The roof of a drone's battery box lies between side panels at y = ±113 mm, on rails from x = -143 (door) to 123 with M3 threads at x = -121, 0 and 97, y = ±109; under it hang two cross bars with M3 threads at x = -82 and 90, y = ±27 and ±81, which keep the packs down. Two 8.5 mm leads, 20 mm apart, come down to each pack's plug at x = -122, y = ±52, and must swing out toward the door with the plug, past a rubber edging 1.5 mm thick. A 20 mm strap at y = ±88 must draw each pack, whose door end is at x = -110, down and away from the door; 500 are needed a year.

The bars stiffen the roof against the packs' upward push, so it can be thin itself: 2 mm phenolic laminate, 266 x 226 mm, routed and drilled. It fills the space between the side panels and braces the box against racking.

Round holes for the leads would force the crew to unsolder a plug to free it. Two notches, 34 mm wide and open to the door edge, let plug and leads swing out together. The leads need 28.5 mm across, and the edging leaves 31. The notches' inner corners are rounded to 8 mm, which the edging can follow.

Each strap passes two slots, 25 x 5 mm, at x = -127.5 and -94. One lies before the pack's door end and one behind it, so the strap runs over the pack's upper edge and pulls it down and forward. All screw holes are 3.4 mm for M3.

The part in build123d (millimetres):

```python
"""Box top."""

from build123d import *

M3_CLEAR = 3.4
PLATE_T = 2
BOX_REAR = -147
BOX_FRONT = 125
BOX_W = 230
RAIL = 8
PANEL_R = 2
RAIL_DECK_X = [-121, 0, 97]
RAIL_Y = BOX_W / 2 - PLATE_T - RAIL / 2
HINGE_K = 3.7
DOOR_PIN = (BOX_REAR + PLATE_T + HINGE_K / 2, BOX_W / 2 - PLATE_T - HINGE_K / 2)
PACK = (230, 101, 175)
PACK_X = 5
PACK_GAP = 3
PACK_Y = (PACK[1] + PACK_GAP) / 2
PACK_REAR = PACK_X - PACK[0] / 2
ROOF_BAR_X = [-82, 90]
ROOF_SCREW_Y = [-81, -27, 27, 81]
STRAP_W, STRAP_T, STRAP_SLOT, STRAP_Y, STRAP_SPAN, STRAP_ROOF_X = 20, 1.5, 5, 88, 15, -95  # a strap over each pack's upper edge draws it down and forward
PACK_PLUG = (24, 42, 36)
PLUG_X = PACK_REAR - PACK_PLUG[0] / 2
NOTCH_W = 34
NOTCH_R = 8
RAIL_START, RAIL_END, STRAP_X = DOOR_PIN[0], BOX_FRONT - PLATE_T, PACK_REAR - STRAP_SPAN - STRAP_T


def panel_plan(x0, x1, y0, y1):
    with BuildSketch() as plan:
        with Locations(((x0 + x1) / 2, (y0 + y1) / 2)):
            RectangleRounded(x1 - x0, y1 - y0, PANEL_R)
    return plan.sketch


def deck_screws():
    return [(x, y) for x in RAIL_DECK_X for y in (-RAIL_Y, RAIL_Y)]


def box_deck_plan(strap_front):
    """The roof's outline with its strap slots and rail screw holes; each strap is drawn tight round the web between two slots."""
    with BuildSketch() as plan:
        add(panel_plan(RAIL_START, RAIL_END, PLATE_T - BOX_W / 2, BOX_W / 2 - PLATE_T))
        with Locations((STRAP_X + STRAP_T - STRAP_SLOT / 2, 0), (strap_front - STRAP_T + STRAP_SLOT / 2, 0)), GridLocations(0, 2 * STRAP_Y, 1, 2):
            SlotCenterToCenter(STRAP_W, STRAP_SLOT, 90, mode=Mode.SUBTRACT)
        with Locations(*deck_screws()):
            Circle(M3_CLEAR / 2, mode=Mode.SUBTRACT)
    return plan.sketch


def lead_notch(more=0):
    """Open toward the door; the origin lies between the two leads."""
    with BuildSketch() as notch:
        with Locations((NOTCH_R + more, 0)):
            RectangleRounded(3 * NOTCH_W, NOTCH_W + 2 * more, NOTCH_R + more, align=(Align.MAX, Align.CENTER))
    return notch.sketch


with BuildPart() as panel:
    with BuildSketch():
        add(box_deck_plan(STRAP_ROOF_X))
        with Locations((PLUG_X, -PACK_Y), (PLUG_X, PACK_Y)):
            add(lead_notch(), mode=Mode.SUBTRACT)
    extrude(amount=PLATE_T)
    with Locations(*[(x, y) for x in ROOF_BAR_X for y in ROOF_SCREW_Y]):
        Hole(M3_CLEAR / 2)

result = panel.part
```
